- 200 a year, four per wheelchair.
- Hinges one end of a linear actuator between two plates.
- Datum: outer face of the first plate.
- Plates: 6.35 mm thick, 24 mm apart, with reamed 12 mm holes; the outer face of the second lies at 36.7 mm.
- Actuator's eye: 22 mm wide, 12.1 mm bore, between the plates.
- Load: 8,000 N across the pin, push or pull, while the joint swings slowly.
- It must come out with hand tools, from one side.
- Splashed with mud and water.

The load bends this pin more than it shears it. Each plate takes 4,000 N, about 9.7 mm from where half of the eye bears, so the moment is 39 N m. On an 11.96 mm pin that is 230 MPa, while double shear is only 36. I therefore use pre-hardened 42CrMo4, which has ample margin and can be turned as delivered.

The diameter is 11.96 mm, so the pin slides into the reamed holes by hand. A head 18 mm across and 4 mm thick stops it on one side. On the other, a standard 12 mm circlip sits in a groove 11.5 mm across and 1.1 wide. The groove starts at 37.4 mm, 0.7 mm beyond the plates; as the 1 mm circlip can shift by 0.1 mm in it, the pin has 0.8 mm of end play. It lies outside them, where the pin is no longer bent.

The tip is chamfered to find the second plate. The pin is tumbled, then zinc-plated by 5 µm against rust.

The model, in CadQuery:

```python
"""Clevis pin."""

import cadquery as cq

LUG_T = 6.35
LUG_GAP = 24
PIN_D = 12


def solid(profile):
    """A turned piece without a bore."""
    points = [(0, profile[0][1]), *[(d / 2, z) for d, z in profile], (0, profile[-1][1])]
    return cq.Workplane("XZ").polyline(points).close().revolve(360, (0, 0), (0, 1))


def tube(d, wall, start, end):
    return (
        cq.Workplane("XY", origin=(0, 0, start))
        .circle(d / 2)
        .circle(d / 2 - wall)
        .extrude(end - start)
    )


PIN_GRIP = LUG_GAP + 2 * LUG_T
PIN_GROOVE = (11.5, PIN_GRIP + 0.7, 1.1)  # for a circlip DIN 471 12 x 1: diameter, place, width


def pin_profile(head, end):
    d = PIN_D - 0.04
    return [(17, -head), (18, 0.5 - head), (18, 0), (d, 0), (d, end - 1), (d - 1.2, end)]


def clevis_pin_profile():
    return pin_profile(4, PIN_GRIP + 5)


d, at, wide = PIN_GROOVE
result = solid(clevis_pin_profile()).cut(tube(d + 2, 1, at, at + wide))
```
